Rear closure of a servo motor, with a brake mounted behind it. Datum: the face against the motor housing; positive points into the motor.

- Housing: 51 mm flange, 40.05 mm bore, three M2.5 threads on a 46 mm circle.
- Rear bearing: 15 × 5 mm, from 0 to +5 mm, outer ring free to slide. A spring washer 0.8 mm high behind it presses it forward with about 15 N.
- Shaft: 6 mm, passing through at 5,000 rpm.
- Brake: 32 mm across, front face at −2 mm, to be centred on the shaft. Three M2 screws on a 28 mm circle, 60° from the housing's screws, reach +2 mm.
- Brake torque: 0.14 N m.
- Windings and their board come no nearer than +6 mm.
- Closed, dry housing; 300 a year.

Bearing and brake must both run true to the motor's bore. I turn the 40 mm spigot and the bearing seat in one chucking and the brake's recess in a second. The loads are small, 0.14 / 0.014 = 10 N at the brake's screw circle, so light 6061 is enough.

The bearing sits in a 19 mm boss that stands 5 mm into the motor, in the free space below the windings. That keeps the flange at 3 mm. The seat is 15.02 mm, so the spring can push the outer ring and take up end play. It is 0.8 mm deeper than the bearing to hold the spring, and a lip with an 11 mm hole closes it.

Behind, a recess 32 mm across and 1 mm deep centres the brake. The M2 threads run through recess floor and spigot together, 3.5 mm, which is 1.75 diameters. Three 2.9 mm holes near the rim take the housing screws.

The model, in FreeCAD:

```python
"""End shield."""

import FreeCAD as App
import Part
from FreeCAD import Vector
from math import cos, dist, radians, sin

EDGE = 0.3  # broken edges and small lead-ins
FLOAT_PLAY = 0.02
CLEAR = {2: 2.4, 2.5: 2.9, 3: 3.4, 4: 4.5, 5: 5.5, 6: 6.6, 8: 8.4}
STATOR_D = 40
MOTOR_FLANGE_D = 51
MOTOR_PCD = 46
MOTOR_SCREW_ANGLES = (60, 180, 300)
MOTOR_BEARING, MOTOR_WAVE, MOTOR_LIP_D = (6, 8.9, 15, 5), (14.6, 11.5, 0.2, 0.8, 1.1), 11  # 696 and its wave washer
SHIELD_T, SHIELD_SPIGOT_H, SHIELD_BOSS_D, SHIELD_BOSS_H, SHIELD_RECESS = 3, 1.5, 19, 5, 1
BRAKE_D = 32
BRAKE_PCD = 28
BRAKE_ANGLES = (0, 120, 240)
_, _, MOTOR_SEAT_D, MOTOR_SEAT_W = MOTOR_BEARING


def around(radius, *angles):
    return [(radius * cos(radians(a)), radius * sin(radians(a))) for a in angles]


MOTOR_SCREWS = around(MOTOR_PCD / 2, *MOTOR_SCREW_ANGLES)
BRAKE_SCREWS = around(BRAKE_PCD / 2, *BRAKE_ANGLES)


def drill(body, spots, d, start, end):
    """Upright holes from one height to another."""
    return body.cut([Part.makeCylinder(d / 2, abs(end - start), Vector(x, y, min(start, end))) for x, y in spots])


def chamfered(corners):
    """The points of a half section from its corners (r, z) or (r, z, chamfer)."""
    points = []
    for before, (r, z, *size), after in zip([corners[-1], *corners], corners, [*corners[1:], corners[0]]):
        steps = [(n, size[0] / dist((r, z), n[:2])) for n in (before, after)] if size else [(before, 0)]
        points += [(r + (n[0] - r) * t, z + (n[1] - z) * t) for n, t in steps]
    return points


def turn(corners):
    """A half section, revolved about z."""
    points = [Vector(r, 0, z) for r, z in chamfered(corners)]
    section = Part.Face(Part.makePolygon(points + points[:1]))
    return section.revolve(Vector(0, 0, 0), Vector(0, 0, 1), 360)


FLOAT_R = (MOTOR_SEAT_D + FLOAT_PLAY) / 2
SHIELD_SEAT = SHIELD_BOSS_H - MOTOR_SEAT_W - MOTOR_WAVE[3]
SHIELD_OUTSIDE = [(SHIELD_BOSS_D / 2, SHIELD_BOSS_H, EDGE), (SHIELD_BOSS_D / 2, SHIELD_SPIGOT_H), (STATOR_D / 2, SHIELD_SPIGOT_H, EDGE),
                  (STATOR_D / 2, 0), (MOTOR_FLANGE_D / 2, 0, EDGE), (MOTOR_FLANGE_D / 2, -SHIELD_T, EDGE)]
SHIELD_INSIDE = [(BRAKE_D / 2, -SHIELD_T, EDGE), (BRAKE_D / 2, SHIELD_RECESS - SHIELD_T), (MOTOR_LIP_D / 2, SHIELD_RECESS - SHIELD_T),
                 (MOTOR_LIP_D / 2, SHIELD_SEAT), (FLOAT_R, SHIELD_SEAT), (FLOAT_R, SHIELD_BOSS_H, EDGE)]

shield = turn(SHIELD_OUTSIDE + SHIELD_INSIDE)
shield = drill(shield, MOTOR_SCREWS, CLEAR[2.5], 0, -SHIELD_T)
shield = drill(shield, BRAKE_SCREWS, 2, -SHIELD_T, SHIELD_SPIGOT_H)

result = shield
Part.show(result)
```
